Closes the gear room of a robot's waist, and carries its motor and idler gear. Datum: waist axis; x along the line of gears, z 0 on the frame's face, mm.

- Frame: opening of radius 104 round x 243, joined to radius 66 round x 366. Two 8 mm dowels stand 12 proud at (196, 108) and (310, −108), and set the gears' centres.
- Idler axle: 40 mm, at x 243. It hangs below with 4.9 kN sideways, 49 under the cover, and is clamped through it.
- Motor, upright at x 366: 25 kg, spigot 114.3 × 10 with an O-ring, four M12 on a 200 circle, flange 18 thick.
- Oil is filled here; a motor cable is clipped here.
- A hood takes up radius 108 round the waist axis.
- Hosed from above. 400 a year.

Both gear centres depend on this plate, so it is stiff, and the holes that set them are machined in one set-up. I take 25.4 mm of mild steel. The idler's force on its arm, about 300 Nm to mid-plate, bends it to some 20 MPa beside the axle hole, which is little for mild steel.

The outline runs at radius 132 round the idler and 118 round the motor. That leaves a sealing land all round the opening, room for seven M10 screws, and 3 mm to the hood. The plasma torch cuts it, since only the bores need accuracy.

One dowel enters a round hole and the other a slot that points at the first. So the plate can't turn, and the distance between the dowels needs no close tolerance.

Some of the motor's screws lie over the oil, so their holes are blind and stop 5 mm short of the underside. The motor's bore opens at 30° over 3 mm, so the O-ring slides in uncut. A plugged M16 hole takes the oil.

CAD program (build123d, mm):

```python
"""Gear cover."""

import math
from collections import namedtuple
from build123d import *

Holes = namedtuple("Holes", "places d depth thread head reamed fine", defaults=(0, None, False, 0))
Seat = namedtuple("Seat", "place pad steps")  # a faced pad of that diameter, with bores (diameter, depth)
PITCH = {3: 0.5, 4: 0.7, 5: 0.8, 6: 1, 8: 1.25, 10: 1.5, 12: 1.75, 16: 2, 20: 2.5, 24: 3}
CLEAR = {3: 3.4, 4: 4.5, 5: 5.5, 6: 6.6, 8: 9, 10: 11, 12: 13.5, 16: 17.5, 20: 22, 24: 26}


def polar(r, angle):
    return r * math.cos(math.radians(angle)), r * math.sin(math.radians(angle))


def circle(count, d, start=0):
    return [polar(d / 2, start + 360 * k / count) for k in range(count)]


def on(face, spots):
    return [face * Pos(*spot) for spot in spots]


def facing(at, out, along):
    return Plane(at, x_dir=along, z_dir=out).location


def tapped(places, d, thread, through=False):
    return Holes(places, d, thread if through else thread + 3 * PITCH[d], thread)


def pitch_of(holes):
    return holes.fine or PITCH[holes.d]


def plug_holes(places, depth, thread=0, d=16):
    """For screw plugs with a pitch of 1.5: DIN 908 M16, or DIN 906 M12."""
    return Holes(places, d, depth, thread or depth, fine=1.5)


def ramp(d, length):
    """Where a seal's lead-in starts: wider than a bore, or, with a negative length, narrower than a shaft."""
    return round(d + 2 * length * math.tan(math.radians(SEAL_RAMP)), 2)


def passing(places, d, depth, head=None):
    return Holes(places, CLEAR[d], depth, head=head)


LEAD_IN = 0.6
SEAL_RAMP = 30
RING_LEAD = 3
PIVOT_BORE = 40
GEAR_MODULE = 3
CENTRE_TEETH = 100
IDLER_TEETH = 62
PINION_TEETH = 20
IDLER_OUT = GEAR_MODULE * (CENTRE_TEETH + IDLER_TEETH) / 2
PINION_OUT = IDLER_OUT + GEAR_MODULE * (IDLER_TEETH + PINION_TEETH) / 2
GEAR_COVER = [(IDLER_OUT, 0, 132), (PINION_OUT, 0, 118)]
GEAR_COVER_SCREWS = [(141, 60), (141, -60), (250, 118), (250, -118), (366, 104), (366, -104), (470, 0)]
GEAR_COVER_DOWELS = [(196, 108), (310, -108)]  # they hold the gears' centres
Motor = namedtuple("Motor", "side length flange spigot pcd screw shaft shoulder reach key end socket")
MAIN_MOTOR = Motor(180, 320, 18, 114.3, 200, 12, 32, 21, 79, (10, 8, 45), 12, facing((-20, -106, 278), (1, 0, 0), (0, 0, 1)))
GEAR_COVER_THICK = 25.4
GEAR_COVER_CLIP, GEAR_COVER_PLUG = (222, -84), (200, 62)
GEAR_COVER_SEATS = [Seat(Pos(x, 0, GEAR_COVER_THICK), 0, [(d, GEAR_COVER_THICK)]) for x, d in ((IDLER_OUT, PIVOT_BORE), (PINION_OUT, MAIN_MOTOR.spigot))]
GEAR_COVER_MOUTHS = [(GEAR_COVER_SEATS[1].place, MAIN_MOTOR.spigot)]
MOTOR_SCREWS = circle(4, MAIN_MOTOR.pcd, 45)
GEAR_COVER_FACE = Pos(0, 0, GEAR_COVER_THICK)
GEAR_COVER_FIT, GEAR_COVER_SLOT_LENGTH = 8.02, 10  # a hole for the first dowel, and a slot that points at it for the second
GEAR_COVER_SLOT = facing((*GEAR_COVER_DOWELS[1], GEAR_COVER_THICK), (0, 0, 1), Vector(GEAR_COVER_DOWELS[0]) - Vector(GEAR_COVER_DOWELS[1]))
GEAR_COVER_HOLES = [tapped(on(GEAR_COVER_FACE * Pos(PINION_OUT, 0), MOTOR_SCREWS), 12, 15), tapped(on(GEAR_COVER_FACE, [GEAR_COVER_CLIP]), 6, 14),
                    plug_holes(on(GEAR_COVER_FACE, [GEAR_COVER_PLUG]), GEAR_COVER_THICK), passing(on(GEAR_COVER_FACE, GEAR_COVER_SCREWS), 10, GEAR_COVER_THICK),
                    Holes(on(GEAR_COVER_FACE, GEAR_COVER_DOWELS[:1]), GEAR_COVER_FIT, GEAR_COVER_THICK + 1, reamed=True)]


def outline(corners, grow=0):
    """The face inside a band drawn round the corners."""
    discs = [(Vector(x, y), r + grow) for x, y, r in corners]
    if len(discs) == 1:
        return Face(Wire.make_circle(discs[0][1], Plane(discs[0][0])))
    normals = []
    for (a, ra), (b, rb) in zip(discs, discs[1:] + discs[:1]):
        normals.append(math.degrees(math.atan2((b - a).Y, (b - a).X) - math.acos((ra - rb) / (b - a).length)))
    edges = []
    for k, (centre, r) in enumerate(discs):
        come, go, (after, r_after) = normals[k - 1], normals[k], discs[(k + 1) % len(discs)]
        turn = (go - come) % 360 - 360 * (r < 0)
        edges.append(Edge.make_three_point_arc(*[centre + Vector(polar(r, come + turn * part)) for part in (0, 0.5, 1)]))
        edges.append(Edge.make_line(centre + Vector(polar(r, go)), after + Vector(polar(r_after, go))))
    return Face(Wire(edges))


def broken(profile, edge):
    """A profile as (radius, z), with its outside corners chamfered."""
    points = [Vector(d / 2, z) for d, z in profile]
    sense = sum(a.cross(b).Z for a, b in zip(points, points[1:] + points[:1]))
    out = []
    for a, p, b in zip(points[-1:] + points, points, points[1:] + points[:1]):
        come, go = (p - a).normalized(), (b - p).normalized()
        sharp = edge and p.X > 0 and come.cross(go).Z * math.copysign(1, sense) > 0.9 and min((p - a).length, (b - p).length) > 2 * edge
        out += [p - come * edge, p + go * edge] if sharp else [p]
    return [(p.X, p.Y) for p in out]


def turned(profile, edge=0, mode=Mode.ADD):
    with BuildSketch(Plane.XZ) as half:
        Polygon(*broken(profile, edge), align=None)
    revolve(half.sketch.faces(), Axis.Z, mode=mode)


def spun(profile, edge=0):
    with BuildPart() as piece:
        turned(profile, edge)
    return piece.part


def drill(*patterns):
    """Threads are drawn at their major diameter, with the tap drill's hole under them."""
    for holes in patterns:
        steps = [holes.head] if holes.head else []
        steps += [(holes.d, holes.thread), (round(holes.d - pitch_of(holes), 1), holes.depth)] if 0 < holes.thread < holes.depth else [(holes.d, holes.depth)]
        tool = spun(stepped(steps))
        add([place * tool for place in holes.places], mode=Mode.SUBTRACT)


def stepped(steps, lead=0):
    tops = [lead] + [depth for _, depth in steps]
    walls = [point for (d, depth), top in zip(steps, tops) for point in ((d, -top), (d, -depth))]
    return [(0, 0), *([(steps[0][0] + 2 * lead, 0)] if lead else []), *walls, (0, -tops[-1])]


def bore(seats):
    add([seat.place * spun(stepped(seat.steps, LEAD_IN)) for seat in seats if seat.steps], mode=Mode.SUBTRACT)


def flare(mouths):
    """Lead-ins for O-rings; a mouth is a place and its bore."""
    add([place * spun([(0, 0), (ramp(d, RING_LEAD), 0), (d, -RING_LEAD), (0, -RING_LEAD)]) for place, d in mouths], mode=Mode.SUBTRACT)


with BuildPart() as cover:
    extrude(outline(GEAR_COVER), GEAR_COVER_THICK, dir=(0, 0, 1))
    bore(GEAR_COVER_SEATS)
    flare(GEAR_COVER_MOUTHS)
    drill(*GEAR_COVER_HOLES)
    with BuildSketch(Plane(GEAR_COVER_SLOT)):
        SlotOverall(GEAR_COVER_SLOT_LENGTH, GEAR_COVER_FIT)
    extrude(amount=-GEAR_COVER_THICK, mode=Mode.SUBTRACT)

result = cover.part
```
